This jaw grips one knife blade of a fuse link and carries 160 A into a copper bar. Datum: top of the bar under the jaw's centre; z up, y toward the cable.

- Bar: 18.5 wide, 2.5 thick, from y −7.6 to +3.5 at that width.
- Blade: 6 thick, lower edge at z 11, upper at z 26. It comes in from above and covers the jaw from the −y side up to y +1.1.
- Each side of the jaw presses with about 55 N. A separate steel spring, 8 wide, adds 40 N a side at z 18; its legs rise at x ±11.3.
- Room along y: −8 to +4.8 at the foot. From z 8.4 up, plastic cheeks in front of the leaves leave room only from y −4.9, and from z 23.5 up only from y −3.3.
- An arc is drawn at the top edge when the blade leaves under load.
- At most 3.5 A/mm², warm for years.
- 360,000 a year.

Current sets the section. Two leaves 9.3 mm wide in 2.5 mm copper have 46.5 mm², which gives 3.4 A/mm². Half-hard ETP copper keeps some spring, and silver keeps the contact faces good when warm.

The strip is bent into a U, 22 mm wide at its foot, with a 13 mm flat to join to the bar. Above the foot, 55° knees bring the leaves in to the blade and then straighten them, so that an 11 mm face lies along it. At 55 N the root sees 55 × 18.6 / 9.7 = 105 MPa, modest enough for copper that stays warm.

Faces 6.0 mm apart, just the blade's thickness, would press with nothing and leave only the steel spring's 40 N. So each leaf is set inward by what 55 N bends it. With lever² summed along the leaf to about 3250 mm³, that is 55 × 3250 / (120,000 × 12.1) = 0.12 mm at the middle of the face.

The same 55 N also turns the face outward. With the lever summed to about 244 mm², that is 55 × 244 / (120,000 × 12.1) = 0.0092 rad, or 0.53°, so a leaf merely moved inward would bear on the lower end of its face alone. Instead the lower knee bends 0.55° further than the upper one straightens. The middle of the face lies 12.7 mm above that knee's centre and so comes in by 12.7 × 0.0096 = 0.12 mm, and the blade presses the face upright. After springback the die must leave a free gap of 5.76 mm there.

The tips flare by 15° to a mouth of 7.9 mm, which leads the 6 mm blade in. They narrow to horns 6 mm wide, where the arc can burn above most of the contact face.

A progressive die suits 360,000 a year. It bends across the grain, at an inside radius of 2 mm.

CAD program (CadQuery, mm):

```python
"""Contact."""

from math import cos, radians, sin
import cadquery as cq

BLADE_T = 6
COPPER = 2.5
COPPER_R = 2
JAW_L = 9.3
JAW_W = 22
JAW_HOLE = 2.5
HORN_L = 6
HORN_FOOT = 2.5
JAW_FLAT = JAW_W / 2 - COPPER - COPPER_R
KNEE, FLARE, LEAF_RISE, LEAF_FACE = 55, 15, 2.6, 11
LEAN = 0.55  # sets each leaf 0.12 inward at mid-face; the blade presses it upright with 55 N
LEAF_SLANT = (JAW_W / 2 - COPPER - BLADE_T / 2 - (2 * COPPER_R + COPPER) * (1 - cos(radians(KNEE)))) / sin(radians(KNEE))
LEAF = [(JAW_FLAT, 90), (LEAF_RISE, KNEE + LEAN), (LEAF_SLANT, -KNEE), (LEAF_FACE, -FLARE), (4, 0)]  # each straight, and the bend after it
JAW_H = COPPER + COPPER_R + LEAF_RISE + (2 * COPPER_R + COPPER) * sin(radians(KNEE)) + LEAF_SLANT * cos(radians(KNEE)) + LEAF_FACE - HORN_FOOT


def span(half, middle=0):
    return middle - half, middle + half


def step(point, length, way):
    """The point a length away, in the direction way (degrees)."""
    return point[0] + length * cos(radians(way)), point[1] + length * sin(radians(way))


def bent_strip(leg, thick, radius, width):
    """A strip bent alike on both sides of X = 0, its underside on Z = 0.

    The leg ends in a straight without a bend.
    """
    point, way = (0, thick / 2), 0
    middle = [(point, way)]  # start, then the end of each straight and the middle and end of its bend
    for straight, angle in leg:
        point = step(point, straight, way)
        middle.append((point, way))
        if angle:
            for turn in (angle / 2, angle):
                chord = 2 * (radius + thick / 2) * sin(radians(abs(turn) / 2))
                middle.append((step(point, chord, way + turn / 2), way + turn))
            point, way = middle[-1]

    outer = [step(p, thick / 2, w - 90) for p, w in middle]
    inner = [step(p, thick / 2, w + 90) for p, w in middle]

    profile = cq.Workplane("XZ").moveTo(*outer[0])
    for i in range(1, len(outer) - 1, 3):
        profile = profile.lineTo(*outer[i]).threePointArc(outer[i + 1], outer[i + 2])
    profile = profile.lineTo(*outer[-1]).lineTo(*inner[-1])
    for i in range(len(inner) - 2, 0, -3):
        profile = profile.lineTo(*inner[i]).threePointArc(inner[i - 1], inner[i - 2])
    half = profile.lineTo(*inner[0]).close().extrude(width / 2, both=True)
    return half.mirror("YZ", union=True)


horn_gaps = (
    cq.Workplane("XY", origin=(0, 0, JAW_H))
    .pushPoints([(0, y) for y in span(JAW_L / 2)])
    .box(JAW_W, JAW_L - HORN_L, 10, centered=(True, True, False))
)

contact = (
    bent_strip(LEAF, COPPER, COPPER_R, JAW_L)
    .cut(horn_gaps)
    .cut(cq.Workplane("XY").circle(JAW_HOLE / 2).extrude(COPPER))
)

result = contact
```
